Inside a drone motor, two ball bearings of 20 x 42 x 12 mm share one shaft. Something has to keep their inner rings apart.

- Distance between the facing inner rings: 22 mm.
- Shaft: 20.01 mm, inserted from above through the part once it stands on the lower bearing.
- The inner rings' faces run from 21.2 to 27 mm in diameter.
- A fixed web with a 26.6 mm hole surrounds the part. It may guide the part before the shaft arrives, but must not touch it in running.
- An M8 screw clamps shaft shoulder, rings and part together with up to 15 kN.
- The upper outer ring slides. A wave washer preloads it with 75 N and changes by about 62 N per mm.
- Speed up to 2,400 rpm.
- Quantity: 400 a year.

This is a plain sleeve in compression, so I turn it from 6061-T6 bar in one clamping, with both ends square to the bore. Squareness matters most, since a tilted end would bend the shaft when the screw is tightened. Length is less critical: an error of 0.1 mm changes the preload by only 6 N.

The sleeve is 22 mm long and 26 mm outside. It stays within the rings' 27 mm faces, so it can't touch the seals. It clears the 26.6 mm hole by 0.3 mm all round, close enough for the web to centre it before the shaft comes.

The bore is 20.2 mm, free on the shaft. A 0.5 mm chamfer at the upper end leads the shaft in and ends at 21.2 mm, where the ring's face begins. The contact area is 178 mm², so 15 kN gives 84 MPa, well under the metal's yield of about 275 MPa.

The model, in OpenSCAD:

```openscad
// Bearing spacer.

$fn = 96;

lead = 0.5;  // lead-in chamfer
bearing_bore = 20;
bearing_w = 12;
bearing_zs = [11, 45];
shaft_shoulder_d = 26;

bore = bearing_bore + 0.2;
low = bearing_zs[0] + bearing_w;
high = bearing_zs[1];

// A solid about z from [diameter, z] corners.
module turned(profile) {
    rotate_extrude()
        polygon([for (p = profile) [p[0] / 2, p[1]]]);
}

turned([
    [bore, low],
    [shaft_shoulder_d, low],
    [shaft_shoulder_d, high],
    [bore + 2 * lead, high],
    [bore, high - lead]
]);
```
